Under the robot's foot stands a short pedestal on the rail carriage. You are designing its side wall, used left and right, so 400 a year.

Datum is the robot's vertical axis on top of the carriage plate. The pedestal's top plate lies 256 mm above. Two end walls, 12.7 mm thick, have their outer faces at x = ±290 and stop at y = ±317.3, where your wall's inner face begins. The foot's bolts come up through the top plate at x = ±300, y = ±380, and a spanner needs 40 mm around each axis.

Worst case is the robot hitting its rotation stop: that twists the pedestal with 48 kN m, which puts about 40 kN of shear along this wall. Tipping presses it down with 27 kN.

Both loads are modest for a wall this long. A plate 600 mm long and 12.7 mm thick has 7,620 mm² in plan, so 40 kN of shear is 5 MPa and 27 kN of pressure under 4 MPa. Strength would allow a thinner plate; I keep the end walls' 12.7 mm so that one S355 plate stock serves both.

At 600 mm the wall runs 10 mm past the outer face of each end wall. That step gives the corner weld a ledge to lie on. The height is the 256 mm between the plates. The outer face comes to y = 330, which leaves 50 mm to the bolt axes.

There are no holes or bends, so the blank is simply plasma-cut. Its edges are broken by 0.25 mm for the hands that weld it, and it is painted after welding.

The part in CadQuery (millimetres):

```python
"""Pedestal side, drawn lying flat: x runs along the wall, y is up from the carriage plate, and z looks out from the inner face, which stands 317.3 from the robot's axis."""

import cadquery as cq

BASE_Z = 600
EDGE_BREAK = 0.25
CARRIAGE_T = 25.4
SLEEPER = (200, 1040, 19.05)
BEAM = (150, 200, 8, 12)
SEAT_T = 20
SEAT_Z = SLEEPER[2] + BEAM[1] + SEAT_T
BLOCK = (139, 86, 60)
BLOCK_SEAT = 2.5
CARRIAGE_Z = SEAT_Z + BLOCK[2] - BLOCK_SEAT
PEDESTAL = (600, 660)
PEDESTAL_T = 12.7
TOP_T = 22
PEDESTAL_HEIGHT = BASE_Z - TOP_T - CARRIAGE_Z - CARRIAGE_T

plate = (
    cq.Workplane("XY")
    .box(PEDESTAL[0], PEDESTAL_HEIGHT, PEDESTAL_T, centered=(True, False, False))
    .faces("|Z")
    .edges()
    .chamfer(EDGE_BREAK)
)

result = plate
```
